The clutch's release fork needs something to pivot on, and its cable something to push against. Both should hang on the gearbox, so that the force never enters the bodywork.

From the clutch shaft's axis, rearward and up:
- A 64 mm tube surrounds the shaft, with a 98 mm flange. Four M8 screws sit on an 80 mm circle, the first at 73 degrees from rearward.
- Two sliding 16 mm rods pass at (-61, -11) and (-56, 26).
- The fork's pivot lug has a foot 36 wide and 12 thick, centred at (-132, -21).
- The cable's sheath ends in an M8 adjuster at (182, 0).

Pulled, the fork loads the lug with 1.57 kN and the adjuster with 1.13 kN, both along the shaft and away from the flange. 300 a year, outdoors.

Every interface lies in one plane against the flange, so this is a flat plate, laser-cut, with the lug welded on. The forces act square to it and bend it across its thickness, which sets the gauge.

I take 10 mm of S355. The weakest section clear of the flange runs through the two rod holes, where about 61 mm of width is left. There 1.57 kN × 74 mm = 116 N m gives about 114 MPa. Behind the flange, 1.13 kN × 133 mm on 97 mm of width gives 92 MPa.

The outline follows the bending: about 110 mm high round the tube, tapering to 24 at the cable's end. The tube passes through a 65.5 mm hole and the rods through 19 mm ones, so that neither touches. Ten millimetres is also enough thread for the M8 adjuster, tapped straight into the plate.

The model, in build123d:

```python
"""Clutch bracket. It carries the fork's pivot and the cable's sheath, so that the release force stays in the gearbox.

y runs back from the machine's nose and z up from the ground, so the clutch shaft's axis lies at y = 231.9, z = 521.0. The face at x = 10 bears on the flange; the lug stands on the face at x = 0.
"""

import math
from build123d import *

def polar(radius, angle, centre=(0, 0)):
    return centre[0] + radius * math.cos(math.radians(angle)), centre[1] + radius * math.sin(math.radians(angle))


def circle_of(count, radius, first=0, centre=(0, 0)):
    return [polar(radius, first + 360 * k / count, centre) for k in range(count)]


CLEAR = {5: 5.5, 6: 6.6, 8: 9, 10: 11, 12: 13.5, 16: 17.5, 20: 22}  # ISO 273 clearance holes
AXLE = (205, 205)
S4 = polar(90, 60)  # steering shaft
S3 = polar(111, 105, S4)  # range shaft
S2 = polar(100, 45, S3)  # countershaft
S1 = polar(85, 135, S2)  # input shaft
SHORT_FORK = 62
LONG_FORK = 100
ROD_D = 16
RODS = {"first": (S1, SHORT_FORK, 190), "second": (S1, SHORT_FORK, 155), "range": (S3, LONG_FORK, 138), "left": (S4, LONG_FORK, 178), "right": (S4, LONG_FORK, 160)}
ROD_AT = {name: polar(reach, angle, shaft) for name, (shaft, reach, angle) in RODS.items()}
TUBE_BOLTS = circle_of(4, 40, 73, S1)
CLUTCH_TUBE_D = 64
FORK_PIVOT_Y = 100
FORK_L = 314
CLUTCH_BRACKET_T = 10
SIDE = Plane.YZ


def face_of(edges):
    face = Face(Wire(edges))
    return face if face.normal_at().Z > 0 else -face


def outline(*points):
    """A face through points (u, v), or (u, v, radius) for a rounded corner."""
    corners = []
    for before, point, after in zip(points[-1:] + points[:-1], points, points[1:] + points[:1]):
        here, radius = Vector(*point[:2]), point[2] if len(point) > 2 else 0
        back, on = (Vector(*before[:2]) - here).normalized(), (Vector(*after[:2]) - here).normalized()
        half = math.radians(back.get_angle(on)) / 2
        corners.append((here + back * (radius / math.tan(half)), here + (back + on).normalized() * (radius / math.sin(half) - radius), here + on * (radius / math.tan(half))) if radius else (here,))
    arcs = [Edge.make_three_point_arc(*c) for c in corners if len(c) == 3]
    return face_of(arcs + [Edge.make_line(a[-1], b[0]) for a, b in zip(corners, corners[1:] + corners[:1]) if (a[-1] - b[0]).length > 1e-6])


def discs(centres, d):
    return [Pos(*c) * face_of([Edge.make_circle(d / 2)]) for c in centres]


def pad(plane, faces, low, high, mode=Mode.ADD):
    """Extrudes faces drawn on the plane, between two heights above it."""
    extrude([plane.offset(low) * f for f in (faces if isinstance(faces, list) else [faces])], amount=high - low, dir=plane.z_dir, mode=mode)


def cut(plane, faces, low=-2000, high=2000):
    pad(plane, faces, low, high, Mode.SUBTRACT)


def moved(points, by):
    return [(u + by[0], v + by[1]) for u, v in points]


INPUT = moved([S1], AXLE)[0]
FORK_END = (FORK_PIVOT_Y + FORK_L, INPUT[1])

(y, z), front, rear = INPUT, FORK_PIVOT_Y - 22, FORK_END[0] + 14
with BuildPart() as bracket:
    pad(SIDE, outline((front, z - 33, 6), (y + 8, z - 57, 40), (rear, z - 12, 8), (rear, z + 12, 8), (y + 23, z + 57, 40), (y - 72, z + 51, 20), (front, z - 9, 6)), 0, CLUTCH_BRACKET_T)
    cut(SIDE, discs([INPUT], CLUTCH_TUBE_D + 1.5) + discs(moved(TUBE_BOLTS, AXLE), CLEAR[8]) + discs(moved([ROD_AT["first"], ROD_AT["second"]], AXLE), ROD_D + 3) + discs([FORK_END], 8))

result = bracket.part
```
